An upright post of 32 x 2 mm steel tube stands on a 10 mm foot plate and holds the top end of a roasting spit. It bends too much: the knife can push fore and aft with 300 N, 705 mm above the plate. This piece stiffens the post. The post is straight for 614 mm above the plate. Measured from its axis, the plate reaches 80 mm left, 20 right, 54 forward and 34 back. Screw heads 13 mm across stand on it at 30 left and 41 forward, and at 68 left with 41 forward, 9 forward and 23 back; a key must reach them all from above. The surroundings are warm, fatty and washed, so a 1.5 mm cap, a part of its own, is welded on the piece's open top. 300 a year.

As a plain cantilever the post would move about 8 mm at 300 N and see 159 MPa at the plate. It needs depth fore and aft, and the free room is to its left, between the post and the screw heads.

A 40 x 60 x 2 rectangular tube in 304 fits there with its 60 mm side fore and aft. Against the post it ends 56 mm left of the post's axis, 5.5 mm short of the nearest heads on that side, and it clears the front head by 4.5 mm. At the back it leaves 4 mm of plate for the weld.

Its second moment of area that way, with its rounded corners, is about 184,000 mm⁴ against the post's 21,300, so the pair is nearly ten times as stiff. It is sawn square at 598 mm, which ends 16 mm below the post's bend, so it lies against straight tube all the way. It needs no holes.

The model, in build123d:

```python
"""Post brace, about its own upright axis, 36 left of the post's; y points to the rear. Heights are from the machine's floor: the foot plate's top is at 232."""

import math
from build123d import *

PLATE = 10.0
BOX_WALL = 2
HOUSING_Z = (46, 222)
POST_BRACE, POST_BRACE_TOP = (40, 60), 830
WAYS = {"+X": (1, 0, 0), "-X": (-1, 0, 0), "+Y": (0, 1, 0), "-Y": (0, -1, 0), "+Z": (0, 0, 1), "-Z": (0, 0, -1)}


def outline(corners):
    """A face through corners (x, y) or (x, y, radius)."""
    ends = []
    for before, corner, after in zip(corners[-1:] + corners, corners, corners[1:] + corners[:1]):
        at, radius = Vector(*corner[:2]), corner[2] if len(corner) > 2 else 0
        back, on = (Vector(*before[:2]) - at).normalized(), (Vector(*after[:2]) - at).normalized()
        half = math.radians(back.get_angle(on)) / 2
        run = radius / math.tan(half)
        ends.append((at + back * run, at + (back + on).normalized() * radius * (1 / math.sin(half) - 1) if radius else None, at + on * run))
    arcs = [Edge.make_three_point_arc(a, m, b) for a, m, b in ends if m is not None]
    lines = [Edge.make_line(a[2], b[0]) for a, b in zip(ends, ends[1:] + ends[:1]) if (a[2] - b[0]).length > 1e-6]
    return Face(Wire.combine(arcs + lines)[0])


def rectangle(x0, x1, y0, y1, radius=0):
    return outline([(x0, y0, radius), (x1, y0, radius), (x1, y1, radius), (x0, y1, radius)])


def prism(sketch, axis, start, end, mode=Mode.ADD):
    """Extrudes a sketch, or several, along an axis. Sketches are drawn in (y, z), (x, z) or (x, y)."""
    plane = {"X": Plane.YZ.offset(start), "Y": Plane.XZ.offset(-start), "Z": Plane.XY.offset(start)}[axis]
    faces = sketch if isinstance(sketch, list) else [sketch]
    extrude([plane * face for face in faces], end - start, dir=WAYS["+" + axis], mode=mode)


def brace_section(inset=0):
    w, h = POST_BRACE
    return rectangle(inset - w / 2, w / 2 - inset, inset - h / 2, h / 2 - inset, 2 * BOX_WALL - inset)


with BuildPart() as brace:
    prism(brace_section() - brace_section(BOX_WALL), "Z", HOUSING_Z[1] + PLATE, POST_BRACE_TOP)

result = brace.part
```
